Needed: 500 a year of the large lower cover for a right-hand cabinet door. It hides a steel pan and surrounds the door's latch.

Datum: x forward from the pan's face, y rightward from the machine's middle, z from the floor. Latch body: D-shaped, 64 mm high, from y = 108 to 160 with its flat side toward the middle, centred at z = 625, its front at x = 20. Pan holes: 4.2 mm, at y = 150 and 290, z = 120 and 560, reached from behind. Left door's edge: y = 84. Cabinet flank: y = 352, with its front at x = -5. Plinth top: z = 70. Lower pivot collar: 9 mm across, at x = 6, y = 342, up to z = 78; the door swings about its axis. Hinge block on the pan, above the collar: x = 0 to 15, y = 309 to 347, z = 78 to 102.

The upper cover is 20 mm deep. The joint with it follows an 824 mm arc, lowest at y = 290, z = 717; stay 1.5 mm below. Fingers must be able to hook behind the upper cover's lower edge, best where the doors meet. Feet, trolleys and solvent will all reach this part.

Two things shape this cover: a flush latch and a finger hold along a curved joint. Both are easy in a moulding, so it is injection-moulded ABS, painted against solvent.

It is a 3.5 mm shell, 20 mm deep, from y = 88 to 351 and from z = 73 up to the joint. Its front is flush with the latch. The latch's opening is 0.4 mm larger than its body all round.

Along the top, the shell is only 11 mm deep at the joint and slopes out to full depth below. That exposes 9 mm of the upper cover's edge for the fingers. The slope runs 37 mm down where the doors meet and fades to about 7 mm at the hinge.

The slope alone gives no hold: the exposed edge faces down, and the joint is only 3 mm wide. So for 90 mm from where the doors meet, this cover's top drops 25 mm behind the slope, all but a 1.5 mm skin against the pan, which stays up to the joint and keeps the pan hidden. With the joint, that makes an opening 28 mm high. Its floor falls forward, so that solvent runs off.

The hold needs the upper cover too, whose underside runs straight back to the pan. Its designer is asked to raise that underside 15 mm behind a 3.5 mm front lip, over the same 90 mm and open toward the pan. That leaves 20 - 3.5 - 1.5 = 15 mm between lip and skin for the fingers, and 16.5 mm above the skin. Without that change, fingers can't hook behind the edge.

Four bosses take screws from behind the pan. A notch at the bottom, at least 10 mm wide, clears the 9 mm pivot collar. The sides have 1.5° of draft toward the front.

The hinge side is tight in two places. As the door swings, a square rear edge, √(6² + 9²) = 10.8 mm from the pivot's axis, would pass the cabinet's front, 11 mm from it, with only 0.2 mm to spare. A 1.5 mm chamfer along that edge makes it 0.9 mm. Beside the hinge block a 3.5 mm wall would leave 0.1 mm; thinned there to 3 mm, it leaves 0.6 mm.

The model, in CadQuery:

```python
"""Right lower fascia. The pan's face, the brief's x = 0, lies at x = 262 here; y and z are the brief's."""

import math
import cadquery as cq

PILOT = 2.8  # hole for a 3.5 thread-forming screw
DRAFT = 1.5
SKIN = 1.5
DOOR_X, DOOR_FACE, DOOR_EDGE, DOOR_MEET, DOOR_GAP = 262, 282, 351, 86, 4
DOOR_Z = (73, 998)
DOOR_WALL = 3.5
PIVOT_X = 268
PIVOT_Y = 342
SPLIT_CREST, SPLIT_TROUGH = (-330, 838), (290, 717)
DOOR_SPAN = (DOOR_MEET + DOOR_GAP / 2, DOOR_EDGE)
FASCIA_BOSSES = [(y, z) for y in (150, 290) for z in (120, 560)]
PULL_Y, PULL_Z, PULL_R = 108, 625, 32
FINGER_END, FINGER_DROP, FINGER_SKIN = 178, 25, 1.5  # the finger room's far end, its floor under the joint, and the skin that hides the pan
EDGE_CHAMFER = 1.5  # the rear edge clears the cabinet's front as the door swings
BLOCK_WALL, BLOCK_FRONT, BLOCK_SPAN = 3, 278, (77, 104)  # the side wall beside the hinge block, and how far it is thinned in x and z


def across(x):
    return cq.Workplane("YZ", origin=(x, 0, 0))


def level(z):
    return cq.Workplane("XY", origin=(0, 0, z))


def cones(points, d, length, angle):
    """Drafted bosses or cores, d across at the pan's face and changing by angle along x."""
    cone = cq.Solid.makeCone(d / 2, d / 2 + length * math.tan(math.radians(angle)), length)
    return across(DOOR_X).pushPoints(points).eachpoint(lambda loc: cone.moved(loc), useLocalCoordinates=True)


def split_height(y):
    """The curved line between the two mouldings of a door: two equal arcs."""
    run, fall = (SPLIT_TROUGH[0] - SPLIT_CREST[0]) / 2, (SPLIT_CREST[1] - SPLIT_TROUGH[1]) / 2
    r = (run ** 2 + fall ** 2) / (2 * fall)
    (y0, z0), way = (SPLIT_CREST, -1) if y < SPLIT_CREST[0] + run else (SPLIT_TROUGH, 1)
    return z0 + way * (r - math.sqrt(r ** 2 - (y - y0) ** 2))


def scoop_height(y):
    """The finger scoop under that line, deepest where the doors meet."""
    return 7 + 30 * math.cos(math.radians((y - DOOR_MEET) / 3.2)) ** 2


def fascia_form(inset):
    """The outside of a door moulding, or the room inset inside it."""
    knee, face = DOOR_X + 11 - 0.7 * inset, DOOR_FACE - inset
    sections = []
    for x in (DOOR_X, knee, face):
        lean = inset + (x - DOOR_X) * math.tan(math.radians(DRAFT))
        y0, y1 = DOOR_SPAN[0] + lean, DOOR_SPAN[1] - lean
        ys = [y0 + (y1 - y0) * k / 8 for k in range(9)]
        curve = [(y, split_height(y) - 1.5 - lean - (x == face) * (scoop_height(y) - 0.7 * inset)) for y in ys]
        straight = DOOR_Z[0] + lean
        sections.append(
            across(x)
            .spline(curve, parameters=list(range(9)))
            .lineTo(y1, straight)
            .lineTo(y0, straight)
            .close()
            .val()
        )
    form = cq.Workplane(obj=cq.Solid.makeLoft(sections, True)).clean()
    if not inset:
        form = form.faces(">X").edges("<Z").fillet(2)
    return form


def finger_room(grow=0.0):
    """The room for fingers behind the upper cover's lip, open above and toward the other door; its floor drains forward."""
    sections = []
    for x in (DOOR_X + FINGER_SKIN - grow, DOOR_FACE + 5):
        lean = grow + (x - DOOR_X) * math.tan(math.radians(DRAFT))
        y0, y1 = DOOR_MEET, FINGER_END + lean
        floor = [(y, split_height(y) - 1.5 - FINGER_DROP - lean) for y in (y0, y1)]
        sections.append(across(x).polyline([*floor, (y1, SPLIT_CREST[1]), (y0, SPLIT_CREST[1])]).close().val())
    return cq.Workplane(obj=cq.Solid.makeLoft(sections, True))


def door_pull(grow=0.0):
    """The D-shaped outline of the door handle."""
    y, r = PULL_Y + 20, PULL_R + grow
    return (
        across(DOOR_X - SKIN)
        .moveTo(y - 20 - grow, PULL_Z - r)
        .lineTo(y, PULL_Z - r)
        .threePointArc((y + r, PULL_Z), (y, PULL_Z + r))
        .lineTo(y - 20 - grow, PULL_Z + r)
        .close()
    )


def pivot_notch():
    y = PIVOT_Y
    return (
        level(DOOR_Z[0])
        .polyline([(DOOR_X, y - 5.2), (PIVOT_X + 5.5, y - 5), (PIVOT_X + 5.5, y + 5), (DOOR_X, y + 5.2)])
        .close()
        .extrude(5, both=True)
    )


room = fascia_form(DOOR_WALL).cut(finger_room(DOOR_WALL))  # leaves walls round the finger room
beside_block = [(x, DOOR_EDGE - BLOCK_WALL - (x - DOOR_X) * math.tan(math.radians(DRAFT))) for x in (DOOR_X - 1, BLOCK_FRONT)]
rear_edge = (
    level(0)
    .polyline([(DOOR_X - 1, DOOR_EDGE - EDGE_CHAMFER - 1), (DOOR_X + EDGE_CHAMFER + 1, DOOR_EDGE + 1), (DOOR_X - 1, DOOR_EDGE + 1)])
    .close()
    .extrude(DOOR_Z[1])
)
block_room = (
    level(BLOCK_SPAN[0])
    .polyline([(DOOR_X - 1, DOOR_EDGE - 5), *beside_block, (BLOCK_FRONT, DOOR_EDGE - 5)])
    .close()
    .extrude(BLOCK_SPAN[1] - BLOCK_SPAN[0])
)

result = (
    fascia_form(0)
    .cut(room)
    .cut(finger_room())
    .union(cones(FASCIA_BOSSES, 7.5, DOOR_FACE - DOOR_X - 2, 0.7))
    .cut(cones(FASCIA_BOSSES, PILOT, DOOR_FACE - DOOR_WALL - DOOR_X, -0.6))
    .cut(pivot_notch())
    .cut(rear_edge)
    .cut(block_room)
    .cut(door_pull(0.4).extrude(30))
)
```
